After a breaker trips, one spring must bring back two small levers: the latch and the pawl that rests on it. We need 500,000 a year.

Take the latch's pivot as the origin. The spring sits round the latch's 6.1 mm hub, in 1.7 mm of axial room. The latch has a 1.4 mm peg at (4.8, 4.3) and must be pushed clockwise. The pawl has a 1.4 mm peg at (8.1, 2.0), which must be pushed upward. The pawl pivots at (11.4, 0) and swings 70° anticlockwise on a trip, taking its peg to (8.4, -2.4). The latch turns 6.5° anticlockwise. At rest the spring should give at least 1 N·mm. It works indoors and cannot be oiled.

One torsion spring with a leg on each peg does both jobs. Each leg runs on the hub side of its peg and pushes it outward, so the two pegs are driven in opposite senses about the hub.

I coil it from 0.35 mm stainless 301 wire, which needs no coating. About 2.8 turns at 0.38 mm pitch are 1.4 mm long over the wire, inside the 1.7 mm. On a mean radius of 3.45 mm the stiffness is about 2.1 N·mm per radian, so winding it 40° at fitting gives about 1.5 N·mm.

A full trip winds it some 35° tighter, and the coil shrinks. The inside starts at 6.55 mm and ends near 6.32 mm, 0.22 mm over the 6.1 mm hub. Coils of this size vary by 0.1 mm or more. On a mean radius of 3.35 mm the inside would end only 0.03 mm over the hub, and some springs would grip it before the trip is complete. The straight legs, 8.3 and 5.7 mm long, reach about 1 mm past their pegs, so they can slide without dropping off.

The part in CadQuery (millimetres):

```python
"""Latch spring, drawn as fitted. Free, as it is coiled, it is 40 degrees less wound and its mean diameter 4% larger."""

from math import acos, atan2, cos, degrees, hypot, radians, sin
import cadquery as cq

PAWL_AT = 11.4
PAWL_PEG = (-3.5, 1.5)
RESET = 8
LATCH_PEG = (4.8, 4.3)


def polar(r, angle):
    return cq.Vector(r * cos(radians(angle)), r * sin(radians(angle)), 0)


def bearing(point):
    return degrees(atan2(point[1], point[0])) % 360


def wrap(point, reach, end):
    """Where a coil's first (end = 1) or last leg (-1) leaves it, to pass a point that lies so far out from the axis."""
    return bearing(point) + end * degrees(acos(reach / hypot(*point)))


PAWL_ON_LEVER = cq.Vector(PAWL_AT, 0, 0) + polar(hypot(*PAWL_PEG), bearing(PAWL_PEG) - RESET)
LATCH_SPRING = dict(wire=0.35, r=3.45, pitch=0.38, legs=(8.3, 5.7),  # returns both the pawl and the latch
                    angles=(wrap((PAWL_ON_LEVER.x, PAWL_ON_LEVER.y), 4.32, 1), wrap(LATCH_PEG, 4.32, -1) + 1080))


def wound(wire, r, pitch, angles, legs):
    rise = pitch * (angles[1] - angles[0]) / 360
    coil = cq.Wire.makeHelix(pitch, rise, r).rotate(cq.Vector(0, 0, 0), cq.Vector(0, 0, 1), angles[0])
    roots = [polar(r, angle) + cq.Vector(0, 0, z) for angle, z in zip(angles, (0, rise))]
    tips = [root + polar(leg, angle + way) for root, leg, angle, way in zip(roots, legs, angles, (-90, 90))]
    path = cq.Wire.assembleEdges([
        cq.Edge.makeLine(tips[0], roots[0]),
        *coil.Edges(),
        cq.Edge.makeLine(roots[1], tips[1]),
    ])
    start = cq.Plane(origin=tips[0], xDir=cq.Vector(0, 0, 1), normal=roots[0] - tips[0])
    return cq.Workplane(start).circle(wire / 2).sweep(cq.Workplane(obj=path), transition="transformed")


result = wound(**LATCH_SPRING)
```
